This piece closes one pole of a 277 V panel breaker after the mechanism is loaded. Positions: forward of the rail's face, above its middle, in mm.

- Case half: same outline, 83 mm high, front at 66, 1.4 mm walls; it leaves 3.7 mm of width
- Its posts: 4.55 mm sockets, 7.15 mm deep, at (7, 35), (30, 3.5), (6.5, -26); 2.5 mm rivets run through
- Handle's post: a 4.35 mm spigot, 1.5 mm high, at (62.5, -9.5), also riveted
- Contact pivot: 2 mm pin at (49, 12), reaching 1.9 mm past the joint
- Terminal strips: 1.2 mm thick, at 30, edges 1.1 mm below the joint
- Trip slider's pin: 2.2 mm, travels from 46.9 to 50.8 at height 18.5
- Wire shields: snapped over both ends
- Window: 1.4 mm thick, 2.2 mm high, at (65.3, 7.4); it crosses the joint and ends at the outer face
- Side cover: 22.4 x 8.2 x 0.9 mm with two hooks, at (52.7, 16.6); between two poles the trip slider's plate runs there instead
- Rail clip: 13.6 mm wide, 1.7 mm of it past the joint; it leaves the case below the rail and draws back 2.4 mm
- Arc side plate: 1.9 mm thick, with 2 mm holes at (9, 1) and (21, 8)

A metal rail stands behind the joint, so the surface path through it must be long. Air: -40 to 40 °C. 400,000 a year.

Besides closing the pole, this piece must steady the pin and the strips and lengthen every path out of the joint. Injection moulding in PA6-GF30 V0 suits that: all features draw across the pole, so the mould needs no slides. Three gaps are filled up to the joint, because the mould's steel in them would be too thin to last. The tab at (64, 3), which keeps the contacts' opening spring from sliding sideways, stands 0.2 mm behind the front wall's inner face, to clear the case half. Carried down to the floor, that gap would need a steel blade 0.2 mm thick and 1.9 mm high, so a block joins the tab to this piece's front wall; past the joint the 0.2 mm stays. At (20, 38) and (20, -38), the wall behind each terminal's cage runs on into the pad beside it. If it ended level with the cage, it would leave a slit 0.15 mm wide and 1.9 mm deep. The cages lie in front of both spots and keep their room.

A rim about 1 mm thick stands 7.5 mm into the case half, just inside the wall that faces the rail. A surface path through the seam there has to climb it.

Three sleeves, 4.4 mm across and 7 mm long, enter the posts and surround the rivets. From the joint to one of these three rivets the path is then 7 mm along the sleeve and about 0.7 mm across its end. The handle's rivet has only the spigot round it, 1.5 mm high and about 0.9 mm across its end, so the path there is about 2.4 mm; the nearest live part, the trip magnet's yoke, stands about 11 mm from that post.

A boss with a 2.1 mm bore takes the pivot pin, which is therefore held at both ends. Low ribs stop 0.15 mm short of the terminal strips and keep them in their slots. The slider's pin passes through a 6.5 x 2.6 mm slot, which leaves 0.2 mm round it.

The model, in CadQuery:

```python
"""Cover."""

import math

import cadquery as cq

POLE = 17.6
FRONT = 66
NOSE = 22.5
SHOULDER = 51.8
END = 41.5
SIDE, FLOOR, SEAT = POLE / 2, 7, 5.1  # outer face, inner face and pad tops, from the pole's middle
PARTING, WALL, RIB, DRAFT, PLAY = -SEAT, 1.4, 1.2, 0.5, 0.15
RAIL, LIP, HOOK, FOOT = 17.7, 1.2, 2, -4.5  # foot for the EN 60715 hat rail 35 x 7.5
HUB, BULGE, BLEND = (62.5, -9.5), 8, 4
CORNER = 0.8


def front(inset=0):
    """The front beside the handle, from below to above: the bulge round the handle, blended into the front."""
    x = FRONT + BLEND
    rise = math.sqrt((BULGE + BLEND) ** 2 - (x - HUB[0]) ** 2)
    below, above = (x, HUB[1] - rise), (x, HUB[1] + rise)
    share = (BULGE - inset) / (BULGE + BLEND)
    low, high = [(HUB[0] + share * (x - HUB[0]), HUB[1] + share * way * rise) for way in (-1, 1)]
    return [(FRONT - inset, below[1], below), (*low, HUB), (*high, above), (FRONT - inset, above[1])]


# Paths run counterclockwise through points (x, y); from a point (x, y, centre) an arc leads to the next
OUTLINE = [(-5.4, END), (-5.4, 30), (-3.2, RAIL - HOOK), (-LIP - 0.5, RAIL - HOOK), (-LIP, RAIL - HOOK + 0.6), (-LIP, RAIL), (0, RAIL),
           (0, 15), (2, 15), (2, 11), (0, 11), (0, -RAIL), (FOOT, -RAIL), (FOOT, -END), (SHOULDER, -END), (SHOULDER, -NOSE),
           (FRONT - CORNER, -NOSE, (FRONT - CORNER, CORNER - NOSE)), (FRONT, CORNER - NOSE), *front(),
           (FRONT, NOSE - CORNER, (FRONT - CORNER, NOSE - CORNER)), (FRONT - CORNER, NOSE), (SHOULDER, NOSE), (SHOULDER, END)]
STEP = [(SHOULDER - WALL, END - WALL), (SHOULDER - WALL, NOSE - WALL), (FRONT - WALL, NOSE - WALL)]
INSIDE = [(-3.8, END - WALL), (-3.8, 30), (-2.3, RAIL + WALL), (2.1, RAIL + WALL), (2.1, 16.4), (3.4, 16.4), (3.4, 9.6), (WALL, 9.6), (WALL, -RAIL - WALL),
          (FOOT + WALL, -RAIL - WALL), (FOOT + WALL, WALL - END), *[(x, -y) for x, y in STEP], *front(WALL), *reversed(STEP)]
RIM_BACK = [(-3.65, 30), (-2.15, 19.25), (2.25, 19.25), (2.25, 16.55), (3.55, 16.55), (3.55, 9.45), (1.55, 9.45), (1.55, -25)]
RIM_FRONT, RIM_H = [(2.55, -25), (2.55, 8.45), (4.55, 8.45), (4.55, 17.55), (3.25, 17.55), (3.25, 20.25), (-1.3, 20.25), (-2.65, 30)], 7.5
POSTS = [(7, 35), (30, 3.5), (6.5, -26)]
RIVETS = [*POSTS, HUB]
RIVET_D = 2.5
SINK_D = 4.6
DOWEL_HOLES = [((41.5, -20.2), 3), ((60.5, -19.5), 2.6), ((-2, 30.5), 2)]  # for accessories
POST_D, SLEEVE_D, SLEEVE, SPIGOT_D, SPIGOT = 6.4, 4.4, 7, 4.35, 1.6
COVER_SINK = 1.2
PEG_D = 2
RECESS, PORT, PORT_SIZE, PORT_HOOK = 0.9, (52.7, 16.6), (22.4, 8.2), 6.7
WINDOW, WINDOW_H, WINDOW_FROM = (FRONT - WALL / 2, 7.4), 2.2, -1.9
FRAME = 48
FACE = 55
KEY_HOOK = [(41, 40.5), (41, 38.5), (45.5, 38.5), (45.5, 30.5), (41, 28.5), (41, NOSE)]
KEY_RAMP = 2.5
UPPER_KEY = [(6.5, END), (7, END, (7, END - 5.5)), (12.5, END - 5.5), (12.5, 34.5), (35, 34.5), (35, 40.5), *KEY_HOOK]
LOWER_KEY = [(10, END), (13.5, 37.5), (14, 34.5), (35, 34.5), (35, 36), (38, 36), (38, 40.5), *KEY_HOOK]
TERMINAL = 33.5
SCREW_L = 14
TONGUE_W = 8
TONGUE_T = 1.2
TONGUE = 30
TONGUE_END = 41
OPENING = 7.5
POCKET = 9.9
CAGE_T = 1.5
CAGE_W = 12
CAGE_H = 8.4
APRON_L = 7.6
SCREW_TIP, CAGE_FLOOR = TONGUE + TONGUE_T / 2, TONGUE - TONGUE_T / 2 - OPENING
AXIS = 41
YOKE_T = 1.2
YOKE_TOP = 1
YOKE_BACK = 48.8
CORE_FACE = -2.5
AIR_GAP = 3.6
PLUNGER_L = 16
TUBE_FLOOR = 1
PLUNGER_TOP = CORE_FACE - AIR_GAP
HORN_BACK = 26.3
CHUTE = (14.65, -11)
PLATE_L = 16
CHEEK_L = 22.2
LINER_PEGS = [(9, 1), (21, 8)]
BRACKET_LEG = 26.15
PIVOT = (49, 12)
BORE = 2.1
OPEN = 19
CARRIER_Z = (0.9, 3.9)
WEB_X = -2
RETURN_SEAT = (1.3, -9)
RETURN_R = 1.7
COUPLER_D = 2.2
COUPLER_AT = 6.6
COUPLER_TRAVEL = (-3.4, 0.5)
CLIP_SPRING = 9.6  # fitted length
CLIP_TRAVEL = 2.4
CLIP_WEDGE = 0.4
CLIP_LUG = -END + WALL + CLIP_SPRING
CLIP_STOP = CLIP_LUG + 1.5


def on_carrier(point):
    x, y = point
    c, s = math.cos(math.radians(-OPEN)), math.sin(math.radians(-OPEN))
    return PIVOT[0] + x * c - y * s, PIVOT[1] + x * s + y * c


COUPLER_PIN = on_carrier((WEB_X + COUPLER_D / 2, COUPLER_AT))


def box(x0, y0, x1, y1):
    """The path round a rectangle."""
    (x0, x1), (y0, y1) = sorted((x0, x1)), sorted((y0, y1))
    return [(x0, y0), (x1, y0), (x1, y1), (x0, y1)]


def sides(path, z):
    """Start, end and arc centre (None for a line) of each side of a path."""
    points = [cq.Vector(p[0], p[1], z) for p in path]
    centres = [cq.Vector(p[2][0], p[2][1], z) if len(p) == 3 else None for p in path]
    return list(zip(points, points[1:] + points[:1], centres))


def path_face(path, z):
    edges = []
    for start, end, centre in sides(path, z):
        if centre is None:
            edges.append(cq.Edge.makeLine(start, end))
        else:
            middle = centre + (start + end - centre * 2).normalized() * (start - centre).Length
            edges.append(cq.Edge.makeThreePointArc(start, middle, end))
    return cq.Face.makeFromWires(cq.Wire.assembleEdges(edges))


def inward(at, start, end, centre):
    """Unit normal of a side at one of its ends, pointing into the path."""
    left = cq.Vector(start.y - end.y, end.x - start.x, 0)
    if centre is not None:
        radial = at - centre
        left = radial if left.dot(radial) > 0 else radial * -1
    return left.normalized()


def narrowing(z0, z1):
    return abs(z1 - z0) * math.tan(math.radians(DRAFT))


def cone_side(start, end, centre, r0, r1, z0, z1):
    """The conical face over an arc, with radius r0 at z0 and r1 at z1."""
    (low, r_low), (high, r_high) = sorted([(z0, r0), (z1, r1)])
    angle = math.degrees((start - centre).getAngle(end - centre))
    middle = start + end - centre * 2
    foot = cq.Vector(centre.x, centre.y, low)
    up = cq.Vector(0, 0, 1)
    sector = cq.Solid.makeCone(r_low, r_high, high - low, foot, up, angle)
    sector = sector.rotate(foot, foot + up, math.degrees(math.atan2(middle.y, middle.x)) - angle / 2)
    return [face for face in sector.Faces() if face.geomType() == "CONE"][0]


def drafted(path, z0, z1):
    """A solid on the path at z0 that narrows toward z1, with sharp corners."""
    wide = sides(path, z0)
    end_path = []
    for i, (at, _, _) in enumerate(wide):
        a, b = inward(at, *wide[i - 1]), inward(at, *wide[i])
        moved = at + (a + b) * (narrowing(z0, z1) / (1 + a.dot(b)))
        end_path.append((moved.x, moved.y, *path[i][2:]))
    faces = [path_face(path, z0), path_face(end_path, z1)]
    for (a, b, centre), (c, d, end_centre) in zip(wide, sides(end_path, z1)):
        if centre is None:
            faces.append(cq.Face.makeFromWires(cq.Wire.makePolygon([a, b, d, c], close=True)))
        else:
            faces.append(cone_side(a, b, centre, (a - centre).Length, (c - end_centre).Length, z0, z1))
    return cq.Solid.makeSolid(cq.Shell.makeShell(faces))


def drafted_prisms(paths, z0, z1):
    return cq.Workplane().newObject([drafted(path, z0, z1) for path in paths])


def prisms(paths, z0, z1):
    return cq.Workplane().newObject([cq.Solid.extrudeLinear(path_face(path, z0), cq.Vector(0, 0, z1 - z0)) for path in paths])


def cones(points, d, z0, z1):
    """Round solids of diameter d at z0 that narrow toward z1."""
    return cq.Workplane().newObject([
        cq.Solid.makeCone(d / 2, d / 2 - narrowing(z0, z1), abs(z1 - z0), cq.Vector(x, y, z0), cq.Vector(0, 0, z1 - z0))
        for x, y in points])


def discs(points, d, z0, z1):
    return cq.Workplane("XY", origin=(0, 0, z0)).pushPoints(points).circle(d / 2).extrude(z1 - z0)


def case_body():
    """The outside of the cover."""
    body = drafted_prisms([OUTLINE], PARTING, -SIDE)
    # Recesses for the shields' cheeks and the side cover
    for key, up in ((UPPER_KEY, 1), (LOWER_KEY, -1)):
        corners = [*key, (FACE, NOSE), (FACE, FRAME), (key[0][0], FRAME)]
        body = body.cut(prisms([[(x, up * y, *centre) for x, y, *centre in corners]], -SIDE, RECESS - SIDE))
        ramp = (  # ramp that lifts the cheek over the key
            cq.Workplane("YZ", origin=(KEY_HOOK[1][0], 0, 0))
            .polyline([(up * KEY_HOOK[1][1], -SIDE), (up * KEY_HOOK[1][1], RECESS - SIDE), (up * (KEY_HOOK[1][1] - KEY_RAMP), -SIDE)])
            .close()
            .extrude(KEY_HOOK[2][0] - KEY_HOOK[1][0])
        )
        body = body.cut(ramp)
    body = body.cut(cq.Workplane("XY", origin=(*PORT, -SIDE)).rect(PORT_SIZE[0] + 2 * PLAY, PORT_SIZE[1] + 2 * PLAY).extrude(RECESS))
    # Counterbores and accessory holes
    body = body.cut(discs(RIVETS, SINK_D, -SIDE, COVER_SINK - SIDE))
    for at, d in DOWEL_HOLES:
        body = body.cut(discs([at], d, -SIDE, COVER_SINK - SIDE))
    return body.cut(discs([(HUB[0] + 6, HUB[1])], 1.4, -SIDE, RECESS - SIDE))


def case_cavity():
    """The room inside the cover, between its pads, walls and posts."""
    near, far, back, apron = TERMINAL - POCKET / 2, TERMINAL + CAGE_H / 2, CAGE_FLOOR - CAGE_T, CAGE_FLOOR - APRON_L - 0.4
    spring_y, yoke_x, tube_end, rim = PIVOT[1] + RETURN_SEAT[1], YOKE_BACK + YOKE_T / 2 + 0.25, PLUNGER_TOP - PLUNGER_L - TUBE_FLOOR - 0.05, END - 0.5
    chute_back, chute_front, chute_end = CHUTE[0] - CHEEK_L / 2 - 0.1, CHUTE[0] + CHEEK_L / 2 + 0.1, CHUTE[1] - PLATE_L / 2 - 0.1
    under, over = BRACKET_LEG - TONGUE_T / 2 + 0.05, BRACKET_LEG + TONGUE_T / 2 - 0.05
    terminal = [(back - RIB, near - RIB, SHOULDER - 0.5, near), (back - RIB, near - RIB, back, far + 0.5), (apron - RIB, far - RIB, back, far),  # the second runs into the pad beside it, to leave no slit
                (apron - RIB, far - RIB, apron, rim), (SCREW_TIP + SCREW_L + 3.8, near - RIB, SHOULDER - 0.5, rim)]
    walls = [*[box(x0, up * y0, x1, up * y1) for x0, y0, x1, y1 in terminal for up in (1, -1)],  # round each cage, its apron and its screw's head
             box(HORN_BACK + 0.6, -near + 0.5, HORN_BACK + 0.6 + RIB, 2.5),  # between arc chute and coil
             box(yoke_x, tube_end - RIB, yoke_x + RIB, -2), box(AXIS - 3, tube_end - RIB, SHOULDER - 0.5, tube_end),  # round the yoke
             box(44.6, YOKE_TOP + YOKE_T + 0.3, PIVOT[0] + RETURN_SEAT[0] - RETURN_R, 4.7),  # meets the case half's wall that holds the yoke and stops the opening carrier
             box(apron - RIB, over, apron, far), box(25.6, over, 28, near - 0.5), box(10.8, under - RIB, 28, under),  # meet the case half's walls that grip the upper terminal strip
             box(chute_back + 0.4, CLIP_STOP, chute_back + 0.4 + RIB, chute_end),  # holds the chute
             [(-1, -RAIL - 0.5), (-1, CLIP_STOP), (2.3, CLIP_STOP), (2.3, -rim), (3.5, -rim),
              (3.5, CLIP_STOP), (5, CLIP_STOP), (5, CLIP_STOP + RIB), (0.2, CLIP_STOP + RIB), (0.2, -RAIL - 0.5)],  # clip chamber
             box(FRONT - 2, spring_y - 1.2, FRONT - 0.5, spring_y + 1.2),  # joins the opening spring's tab to the front wall, up to the joint
             *[box(FRONT - 2.5, spring_y + way * 2.15, FRONT - 0.5, spring_y + way * 3.15) for way in (1, -1)]]  # meet the case half's walls beside the opening spring
    pads = [*[box(back - 0.5, up * y0, SHOULDER - 0.5, up * y1) for y0, y1 in ((near - 0.5, far - CAGE_H - PLAY), (far + PLAY, rim)) for up in (1, -1)],
            box(YOKE_BACK - 1, -12, yoke_x + 0.5, -10), box(YOKE_BACK - 1, -4, yoke_x + 0.5, -2.5), box(22, chute_end - RIB, HORN_BACK + 1, chute_end),
            box(1, -RAIL, chute_back, -4), box(chute_front, chute_end, HORN_BACK + 1, -4), [(-6, 30), (-6, 0), (0, 0), (0, -25), *RIM_FRONT]]
    cavity = drafted_prisms([INSIDE], PARTING, -FLOOR).cut(prisms(pads, -FLOOR, PARTING))
    for at, d in [(HUB, SINK_D), *DOWEL_HOLES]:
        cavity = cavity.cut(discs([at], d + 2, -FLOOR, PARTING))
    ledges = [box(back - 0.5, up * TERMINAL - RIB / 2, SHOULDER - 0.5, up * TERMINAL + RIB / 2) for up in (1, -1)]
    cavity = cavity.cut(prisms(ledges, -FLOOR, -CAGE_W / 2 - PLAY))
    return cavity.cut(drafted_prisms(walls, -FLOOR, PARTING).add(cones(POSTS, POST_D, -FLOOR, PARTING)))


def window_seat(play):
    x, y = WALL / 2 + 2 * play, WINDOW_H / 2 + play
    seat = prisms([box(-x, -y, x, y)], WINDOW_FROM + play, -SIDE)
    # V edges, held in grooves of the case
    edges = [(-x, -y), (0, -y - 0.4), (x, -y), (x, y), (0, y + 0.4), (-x, y)]
    seat = seat.union(prisms([edges], WINDOW_FROM + play, -FLOOR + 0.2 - play))
    return seat.translate((*WINDOW, 0))


spring_y = PIVOT[1] + RETURN_SEAT[1]
cover = case_body().cut(case_cavity())
cover = cover.union(discs(LINER_PEGS, PEG_D - 0.1, -FLOOR, PARTING))
cover = cover.union(cones([PIVOT], 4.4, -FLOOR, PARTING))
cover = cover.union(drafted_prisms([box(FRONT - 2.5, spring_y - 1, FRONT - WALL - 0.2, spring_y + 1)], -FLOOR, sum(CARRIER_Z) / 2 - 2.2))
cover = cover.cut(discs([PIVOT], BORE, PARTING, -FLOOR - PLAY))

# The cover's sleeves run deep into the base's posts, so that about 9 mm of joint lie between live metal and a rivet
cover = cover.union(cones(POSTS, SLEEVE_D, PARTING, PARTING + SLEEVE))
cover = cover.cut(discs([HUB], SPIGOT_D + PLAY, PARTING, PARTING - SPIGOT))
cover = cover.cut(cones(RIVETS, RIVET_D + 0.4, SIDE, -SIDE))

# Port for the trip coupler, and holes for the side cover's hooks
cover = cover.cut(
    cq.Workplane("XY", origin=(COUPLER_PIN[0] + sum(COUPLER_TRAVEL) / 2, COUPLER_PIN[1], -SIDE))
    .slot2D(COUPLER_TRAVEL[1] - COUPLER_TRAVEL[0] + COUPLER_D + 0.4, COUPLER_D + 0.4)
    .extrude(SIDE - FLOOR)
)
cover = cover.cut(
    cq.Workplane("XY", origin=(*PORT, -SIDE))
    .rarray(2 * PORT_HOOK - 1.2, 1, 2, 1)
    .rect(1.3, 2.6)
    .extrude(SIDE - FLOOR)
)

# Window seat and the rail clip's way out
cover = cover.cut(window_seat(0.08))
cover = cover.cut(drafted_prisms([box(FOOT + WALL - 0.1, -RAIL - CLIP_TRAVEL - 0.6, -LIP + CLIP_WEDGE + 0.15, -RAIL + 1)], PARTING, -FLOOR))

cover = cover.union(drafted_prisms([RIM_BACK + RIM_FRONT], PARTING, PARTING + RIM_H))  # overlaps the seam, for creepage to the rail

# Ribs that keep the tongues in their slots
near, far = TERMINAL - POCKET / 2, TERMINAL + POCKET / 2
ribs = [box(TONGUE - TONGUE_T / 2, up * y0, SCREW_TIP, up * y1) for up in (1, -1) for y0, y1 in ((near - RIB + 0.1, near - 0.1), (far, TONGUE_END))]
cover = cover.union(prisms(ribs, PARTING, -TONGUE_W / 2 - PLAY))

result = cover
```
